Design the panel that closes the rear of a rolled sheet hood over a magazine's cam box, and that passes the hood's weight of 2.6 kg on to four rods. In the plane across the magazine's disc axis, with x to the right and z up, the hood's inside has a radius of 361 mm and ends on the left at x −268, z 242, and on the right at x 349, z 93; the cam box's lid passes through this plane with its left edge at x −97, its top edge at z 297 and a right side that slopes from x 189, z 297 down to x 332, z 109, and left of the lid a gearmotor, which runs out to x −513, must be hidden down to z 70 as far as the hood reaches. The rods end 1.5 mm in front of the hood's rear edge, with M6 threads at (40, 330), (−105, 322), (−178, 288) and (−242, 240). Chips and mist reach the panel, and 600 a year are wanted.

The wall fills what is left between the hood and the cam box's lid on the left, above and on the right, and it lies in one plane, so a flat laser-cut blank of DC01 is enough. At 1.52 mm thick, it lies on the rods' ends with its back flush with the hood's rear edge.

Its outer edge follows the 361 mm radius and is stitch-welded to the hood from inside, over an arc of about 775 mm. The inner edges keep 7 mm from the lid's left side and 5 mm from its top and its right side, so the lid never touches the sheet. On the left the wall runs down to z 70 to hide the gearmotor as far as the hood reaches; the motor's last 245 mm stand out beyond it.

On the right only 8 mm of height remains under the hood at x 185, but beyond it the lid's side slopes away from the hood. A wall that stopped there would leave a gap up to 31 mm wide and about 240 mm long, open to chips and mist. So the same blank runs on beside the slope as a strip up to 26 mm wide, and ends with the hood at z 93. Where the strip begins, the lid's corner leaves it a neck of only 5 mm. The strip weighs about 60 g, and a stitch on each side of the neck ties it to the hood; until then the blank is carried flat.

Four 6.6 mm holes take M6 screws, with 0.6 mm of play for the welded hood's errors. The cut edges are brushed, and the wall is powder coated together with the hood.

The model, in CadQuery:

```python
"""Hood wall."""

import math
import cadquery as cq

SHEET = 1.52
RIM_R = 361
HOOD_Y1 = 474
HOOD_FROM = 15
HOOD_TO = 138
CASE_X0 = -102
CASE_TOP = 300


def polar(r, angle, about=(0, 0)):
    return about[0] + r * math.cos(math.radians(angle)), about[1] + r * math.sin(math.radians(angle))


HOOD_RODS = [(40, 330), (-105, 322), (-178, 288), (-242, 240)]
FACING = "XZ"  # sketches in x and z, as seen from the front

start = polar(RIM_R, HOOD_FROM)
end = polar(RIM_R, HOOD_TO)
wall = (
    cq.Workplane(FACING)
    .workplane(offset=-HOOD_Y1)
    .moveTo(end[0], 70)
    .lineTo(CASE_X0 - 2, 70)
    .lineTo(CASE_X0 - 2, CASE_TOP + 2)
    .lineTo(188, CASE_TOP + 2)
    .lineTo(193, CASE_TOP - 1)  # cut corner: leaves a neck of 5 under the hood
    .lineTo(337, 111)  # beside the lid's slope
    .lineTo(337, start[1])
    .lineTo(*start)
    .threePointArc((0, RIM_R), end)
    .close()
    .pushPoints(HOOD_RODS)
    .circle(3.3)
    .extrude(SHEET)
    .edges("|Y")
    .edges("<Z")
    .fillet(10)
)

result = wall
```
